- Passes current from a fixed lead to a pin that turns without limit, in the pivot of a lighted mirror.
- Datum: the pivot's parting face, z = 0; z runs away from the pin.
- Pin: 3 mm across, with a ball nose whose tip is at z = 3. Its 5.4 mm collar ends at z = 0.5, and a 6 mm recess surrounds it.
- Guide: a plastic sleeve with a 4.8 mm lip from z = 3.5 to 4.5, then a 6 mm bore to z = 10.2.
- Spring: 5.5 mm outside, 4.5 mm inside, 7.5 mm free, 1.44 N/mm, with its far end at z = 10.2. Contact force 3 to 8 N.
- Lead: 1.2 mm over insulation, soldered on, arriving through the spring. It must not be twisted.
- The cup must stay in the sleeve when the pin is removed.
- Current 0.31 A; greased, in damp rooms.
- Quantity: 100,000 a year.

A small, round part with good conductivity suits turned C360 brass, barrel-plated with nickel. The drill's own 118° point forms the contact cone, so it needs no special tool. The ball nose touches it on a ring 1.5 mm across.

That ring has a radius of 0.8 mm, against 2.5 mm at the spring's coil. The pin therefore slips in the cone before it can turn the cup, and the lead is not twisted.

The 4.5 mm body passes the sleeve's lip, but a 5.8 mm flange does not. It sits 0.8 mm behind the lip, so the cup can follow the pin and still stays in. The flange's back is at z = 6.1 and leaves the spring 4.1 mm, for 4.9 N. A 3 mm post stands inside the spring, with a hole of 1.5 × 2.5 mm for the lead.

The part in FreeCAD (millimetres):

```python
"""Contact cup."""

from math import radians, sin, tan

import FreeCAD as App
import Part
from FreeCAD import Vector

CHAMFER, DRILL_CONE = 0.3, radians(118 / 2)
JOURNAL_L = 3
PIN_D = 3
PIN_TIP = JOURNAL_L
SOLDER_D, SOLDER_L = 1.5, 2.5  # hole for the lead in the post
CUP_D, CUP_BORE, CUP_MOUTH, CUP_BACK, CUP_POST_D, CUP_POST_L = 4.5, 3.2, 1.3, 6.1, 3, 2.5
CUP_FLANGE_D, CUP_FLANGE_T = 5.8, 0.8
CUP_CONE = PIN_TIP - PIN_D / 2 + PIN_D / 2 / sin(DRILL_CONE) - CUP_BORE / 2 / tan(DRILL_CONE)


def drilled(d, depth):
    """A drilled hole with its point."""
    point = Part.makeCone(d / 2, 0, d / 2 / tan(DRILL_CONE), Vector(0, 0, depth))
    return Part.makeCylinder(d / 2, depth).fuse(point)


mouth = Part.makeCone(CUP_D / 2 - CHAMFER, CUP_D / 2, CHAMFER, Vector(0, 0, CUP_MOUTH))
cup = Part.makeCylinder(CUP_D / 2, CUP_BACK - CUP_MOUTH - CHAMFER, Vector(0, 0, CUP_MOUTH + CHAMFER))
flange = Part.makeCylinder(CUP_FLANGE_D / 2, CUP_FLANGE_T, Vector(0, 0, CUP_BACK - CUP_FLANGE_T))
post = Part.makeCylinder(CUP_POST_D / 2, CUP_FLANGE_T + CUP_POST_L, Vector(0, 0, CUP_BACK - CUP_FLANGE_T))
bore = drilled(CUP_BORE, CUP_CONE)
solder_hole = drilled(SOLDER_D, SOLDER_L)
solder_hole.Placement = App.Placement(
    Vector(0, 0, CUP_BACK + CUP_POST_L), App.Rotation(Vector(1, 0, 0), 180)
)

result = cup.multiFuse([mouth, flange, post]).removeSplitter().cut(bore).cut(solder_hole).removeSplitter()
Part.show(result)
```
